If a robot's control fails, its shoulder and elbow must run into cushioned stops. This part carries the cushion and passes the blow into the cast arm.

- It stands in a socket of the arm, 50 mm bore and 46 mm deep, in a faced boss 84 mm across. The socket's floor may be tapped. Datum: the socket's mouth.
- The cushion is a bought polyurethane ring, 43 mm bore, 70 mm outside and 36 mm long.
- The lug that strikes it covers heights from 12 to 51 mm above the datum, and comes from the side.
- The drive can press with 11.8 kN m at a radius of 208 mm, which is 57 kN. Allow three times that for the blow, with the ring squeezed flat.
- After a blow, the post must come out with hand tools.
- Two in each robot, 6,000 a year. Oil and coolant.

A sideways blow of 3 × 57 = 171 kN decides this post. It acts at the ring's middle, 32 mm above the socket, so the bending there is 5.5 kN m. The 50 mm spigot with its 13.5 mm hole has a section modulus of 12,200 mm³, which gives about 450 MPa. Mild steel would bend. Quenched and tempered 42CrMo4 holds.

The spigot is ground to 49.96 mm, so that it bears on the socket and not on the screw. It is 45 mm long, 1 mm short of the floor, so the 62 mm collar seats on the boss.

The collar is 14 mm high and lifts the ring to between 14 and 50 mm, in front of the lug. After about 4 mm of squeeze the lug also meets the collar, lower down. The ring's seat is 44 mm, 1 mm over its bore, so it grips.

One M12 screw down the middle only keeps the post in, with its head sunk below the end. Everything is round, so it is turned from bar, then blackened.

The model, in CadQuery:

```python
"""Stop post. Its spigot takes the blow; the screw only keeps it in its socket."""

import cadquery as cq

SLIP = 0.04
d, seat, long, collar, spigot, socket = 44, 36, 50, 62, 50, 46
CLEARANCE = 13.5  # M12
HEAD = 18
grip = socket + long - 13
edge = 1
foot = 1 - socket

result = (
    cq.Workplane("XY")
    .circle(collar / 2)
    .extrude(long - seat)
    .edges("%CIRCLE")
    .chamfer(edge)
    .faces(">Z")
    .workplane()
    .circle(d / 2)
    .extrude(seat)
    .faces("<Z")
    .workplane()
    .circle((spigot - SLIP) / 2)
    .extrude(-foot)
    .faces("<Z")
    .edges()
    .chamfer(edge)
    .faces(">Z")
    .workplane()
    .cboreHole(CLEARANCE, HEAD + 2, socket + long - grip)
    .faces(">Z")
    .edges()
    .chamfer(edge)
)
```
